Chaff and grit would soon wear a bearing's rubber seal, so a shield that turns with the shaft has to throw them off first. Measure everything along the axis from the ball row.

- It turns with a ground ring shoulder, 46.8 mm h6, at up to 1,500 rpm, and must not slip or creep along it.
- Threaded holes in that shoulder begin at 14.4 mm and must stay clear.
- The fixed seal behind it has a steel floor at 7.7 mm and rubber out to 8.9 mm as fitted, inside a diameter of 55.4 mm at its back.
- A fixed wall, 64.8 mm inside diameter, surrounds it and ends at 10 mm.
- Surplus grease must be able to get out past it.
- It is fitted with a small press. 40,000 are needed each year.

It carries no load but must grip and run true, so it is a ring stamped from 0.5 mm DC01 and blackened. A hub flange points outward and a rim flange points in toward the seal.

The hub's bore is 46.7 mm, held within 0.04 each way. On a 46.8 h6 shoulder that is 0.044 to 0.14 mm tight, so even the loosest pair grips. The hub ends at 13.3 mm, 1.1 mm before the threaded holes, with about 2 mm of straight length to hold by.

The rim is 63.2 mm in diameter and leaves a 0.8 mm gap to the fixed wall: narrow for chaff, open for grease. It reaches in to 8.7 mm, 1 mm off the steel floor, so the gap has a turn in it. The disc between the flanges lies from 9.8 to 10.3 mm and clears the rubber by 0.9 mm.

CAD program (CadQuery, mm):

```python
"""Flinger."""

import cadquery as cq

SHOULDER_D = 46.8
SHEET_T, BEND_R, PRESS_FIT = 0.5, 1, 0.1
FLINGER_D, FLINGER_Z, FLINGER_RIM, FLINGER_HUB = 63.2, 10.3, 8.7, 13.3

hub, rim = (SHOULDER_D - PRESS_FIT) / 2, FLINGER_D / 2
under = FLINGER_Z - SHEET_T

# centres (r, z) of the two bends
hub_r, hub_z = hub + SHEET_T + BEND_R, FLINGER_Z + BEND_R
rim_r, rim_z = rim - SHEET_T - BEND_R, under - BEND_R

result = (
    cq.Workplane("XZ")
    .moveTo(hub, FLINGER_HUB)
    .lineTo(hub, hub_z)
    .tangentArcPoint((hub_r, under), relative=False)
    .lineTo(rim_r, under)
    .tangentArcPoint((rim - SHEET_T, rim_z), relative=False)
    .lineTo(rim - SHEET_T, FLINGER_RIM)
    .lineTo(rim, FLINGER_RIM)
    .lineTo(rim, rim_z)
    .tangentArcPoint((rim_r, FLINGER_Z), relative=False)
    .lineTo(hub_r, FLINGER_Z)
    .tangentArcPoint((hub + SHEET_T, hub_z), relative=False)
    .lineTo(hub + SHEET_T, FLINGER_HUB)
    .close()
    .revolve(360, (0, 0, 0), (0, 1, 0))
)
```
